- Blows hot air as a level row of jets toward the front of a firebox, under a baffle board, to burn the smoke.
- Spans two hollow air channels with facing walls 516 mm apart. Each wall is 3 mm thick, with 37 mm from its face to the far inside wall.
- Left seat: 22.5 mm hole with a key at the front, 3 mm wide and as thick as the wall, reaching in to 8.5 mm from the axis. Right seat: plain 23 mm hole.
- Jet area 290 to 360 mm², spread evenly over nearly the whole span.
- Goes in and out through the firebox with pliers only, and must not turn or creep in use.
- Shares a 1.8 kg board with three other tubes; allow half of it at mid-span.
- Around 800 °C, in smoke.
- 2,000 a year.

At this heat plain steel would scale away, so I use stainless 304 tube, 22 x 1.5. Half the board at mid-span gives 9 N x 516 / 4 over 464 mm³, about 2.5 MPa. Thirty holes of 3.7 mm make 323 mm² and spread over 480 mm.

The length is 533: 10 mm enters the left channel and 7 the right. Pushed fully to the right, the tube clears the left wall by 20 mm and swings out.

For locking, an L-shaped notch at the left end passes over the key, and a twist brings the key into the cross slot. One flank of that slot slopes at 7 degrees, so it narrows from 4.2 to 2.7 mm and wedges on the 3 mm key just as the jets come level. Holes and notch are on the same side, so one clamping does both after sawing.

CAD program (CadQuery, mm):

```python
"""Front air tube."""

from math import radians, tan
import cadquery as cq

SHEET = 1.5
LIGHT = 3
BOX_X = 304
BOX_T = 6
INNER_X = BOX_X - BOX_T
CHANNEL_W = 40
TUBE_D, TUBE_L, TUBE_END, JET_SPAN = 22, 533, CHANNEL_W - INNER_X - 10, 480
JETS = [(30, 3.7), (30, 3.45), (20, 3.25), (15, 3.25)]
KEY_W = 3
NOTCH_R = 1.25
NOTCH_ENTRY, NOTCH_END, WEDGE_ANGLE, WEDGE_NIP = (3, 8.5), -4, 7, 0.04


def jet_places(count):
    return [(-TUBE_END + JET_SPAN * (i / (count - 1) - 0.5), 0) for i in range(count)]


def notch_legs():
    """The way in for the key, and the cross slot, which narrows until it wedges on the key with the jets level."""
    near, far = NOTCH_ENTRY
    flank = CHANNEL_W - INNER_X - TUBE_END
    wedge = [(flank - LIGHT + WEDGE_NIP - (y + KEY_W / 2) * tan(radians(WEDGE_ANGLE)), y) for y in (far, NOTCH_END)]
    cross = (
        cq.Sketch()
        .polygon([(flank, NOTCH_END), (flank, far), *wedge, (flank, NOTCH_END)])
        .vertices()
        .fillet(NOTCH_R)
    )
    # the entry ends inside the cross slot, short of its rounded corner
    entry = cq.Workplane("XY").moveTo(-4, near).lineTo(flank - NOTCH_R, near).lineTo(flank - NOTCH_R, far).lineTo(-4, far)
    return entry.close().extrude(TUBE_D), cq.Workplane("XY").placeSketch(cross).extrude(TUBE_D)


def make_air_tube(count, jet_d):
    """A row of jets, and an L-shaped notch that is twisted tight on the left channel's key with pliers.

    The left end is at x = 0; +Z is the front of the firebox and +Y is up.
    """
    tube = cq.Workplane("YZ").circle(TUBE_D / 2).circle(TUBE_D / 2 - SHEET).extrude(TUBE_L)
    jets = cq.Workplane("XY").pushPoints(jet_places(count)).circle(jet_d / 2).extrude(TUBE_D)
    entry, cross = notch_legs()
    return tube.cut(jets).cut(entry.union(cross))


result = make_air_tube(*JETS[0])
```
